The push handle of a stair-climbing wheelchair has two legs of 25 mm anodised tube that slide 520 mm down into the uprights, and each upright's open top needs a guide for its leg. The upright is an oval tube, 32 x 42 mm outside and 28 x 34 mm inside with 13 mm corner radii, and has an M3 thread in the middle of its rear wall, 12 mm below the top end, for a screw that keeps the guide in. When the attendant bears on the handle, the leg presses fore or aft on the guide with up to 1.7 kN; it must slide dry, in grit and rain, and 2,000 are needed a year.

Acetal slides dry on anodised aluminium and doesn't mind rain, and 2,000 a year pay for a simple injection mould.

A 3 mm flange covers the tube's end, and a sleeve reaches 24 mm into it. Over these 27 mm the load gives 1,700 / (25 × 27) = 2.5 MPa on average. The bore's taper and the leg's bend crowd the load toward the guide's ends, but even on a quarter of the length it is 10 MPa, which acetal bears easily. The round sleeve is only 1 mm thick. Ribs fill the gap to the oval bore at front and back, where the leg presses, so little is thick enough to sink. The three at the front are together only 6.3 mm wide near the lower end, so with the load on a quarter of the length they take 1,700 / (6.3 × 6.75) = 40 MPa; acetal yields at about 65 MPa.

The bore is 25.2 mm at its lower end and opens upward by 0.7 degrees a side for draft. The middle rib at the rear is 5 mm wide, to hold a 3.2 mm hole for the screw's tip. With the sleeve it is 4 mm deep, so it may sink by some hundredths of a millimetre; the leg then bears on both sides of the hollow. That hole is drilled after moulding, so the mould needs no slide. The flange's upper rim has a 2 mm radius.

CAD program (FreeCAD, mm):

```python
"""Top bush."""

import math
import FreeCAD as App
import Part
from FreeCAD import Vector

UPRIGHT_OVAL = (32, 42, 14)
OVAL_WALL = 2
UPRIGHT_WALL = 4  # at its front and back
UPRIGHT_BORE = (UPRIGHT_OVAL[0] - 2 * OVAL_WALL, UPRIGHT_OVAL[1] - 2 * UPRIGHT_WALL, 13)
TUBE_D = 25
BUSH_L, BUSH_FLANGE, BUSH_PLAY, BUSH_SCREW = 24, 3, 0.2, 12
BUSH_HOLE = 3.2
COLLAR_L = 36
Y = Vector(0, 1, 0)


def bore(body, d, at, along, depth):
    return body.cut(Part.makeCylinder(d / 2, depth, at, along))


def oval(size, inset=0.0, z=0.0):
    x, y = size[0] / 2 - size[-1], size[1] / 2 - size[-1]
    arcs = []
    for i, (cx, cy) in enumerate([(x, y), (-x, y), (-x, -y), (x, -y)]):
        circle = Part.Circle(Vector(cx, cy, z), Vector(0, 0, 1), size[-1] - inset)
        arcs.append(Part.ArcOfCircle(circle, i * math.pi / 2, (i + 1) * math.pi / 2))
    edges = []
    for i, arc in enumerate(arcs):
        edges.append(arc.toShape())
        edges.append(Part.LineSegment(arc.EndPoint, arcs[(i + 1) % 4].StartPoint).toShape())
    return Part.Wire(edges)


def rectangle(x, y, width, length, z):
    """A rectangle centred on (x, y)."""
    w, l = width / 2, length / 2
    return Part.makePolygon([
        Vector(x - w, y - l, z),
        Vector(x + w, y - l, z),
        Vector(x + w, y + l, z),
        Vector(x - w, y + l, z),
        Vector(x - w, y - l, z),
    ])


def turned(profile):
    """A solid of revolution about z from its half section (radius, z)."""
    points = [Vector(r, 0, z) for r, z in profile]
    face = Part.Face(Part.makePolygon(points + points[:1]))
    return face.revolve(Vector(0, 0, 0), Vector(0, 0, 1), 360)


def bush_bore(tube_d, sleeve):
    radius = (tube_d + BUSH_PLAY) / 2
    return turned([(0, -sleeve), (radius, -sleeve), (radius + (sleeve + COLLAR_L) * math.tan(math.radians(0.7)), COLLAR_L), (0, COLLAR_L)])


def ribbed_bush(size, hollow, tube_d, sleeve, screw_rib, screw_side):
    """A flange over the oval tube's end, on z = 0, and below it a sleeve with ribs that fit its bore."""
    draft = sleeve * math.tan(math.radians(0.7))
    ribs = []
    for x, y, width, length in [
        (0, 0, 3, size[1]),
        (0, screw_side * size[1] / 4, screw_rib, size[1] / 2),
        (-8, 0, 2.4, size[1]),
        (8, 0, 2.4, size[1]),
    ]:
        low = rectangle(x, y, width - 2 * draft, length - 2 * draft, -sleeve)
        ribs.append(Part.makeLoft([low, rectangle(x, y, width, length, 0)], True, True))
    envelope = Part.makeLoft([oval(hollow, 0.05 + draft, -sleeve), oval(hollow, 0.05)], True, True)
    ribs = ribs[0].multiFuse(ribs[1:]).common(envelope)

    tube = Part.makeCone(hollow[0] / 2 - 0.1 - sleeve / 80, hollow[0] / 2 - 0.1, sleeve, Vector(0, 0, -sleeve))
    flange_draft = BUSH_FLANGE * math.tan(math.radians(3))
    flange = Part.makeLoft([oval(size), oval(size, flange_draft, BUSH_FLANGE)], True, True)
    bush = tube.multiFuse([ribs, flange]).removeSplitter()
    return bush.cut(bush_bore(tube_d, sleeve)).removeSplitter()


drilled = True

bush = ribbed_bush(UPRIGHT_OVAL, UPRIGHT_BORE, TUBE_D, BUSH_L, 5, 1)
top = max(bush.Faces, key=lambda f: f.CenterOfMass.z)
bush = bush.makeFillet(2, top.OuterWire.Edges)
if drilled:
    bush = bore(bush, BUSH_HOLE, Vector(0, 0, -BUSH_SCREW), Y, UPRIGHT_OVAL[1])

result = bush
Part.show(result)
```
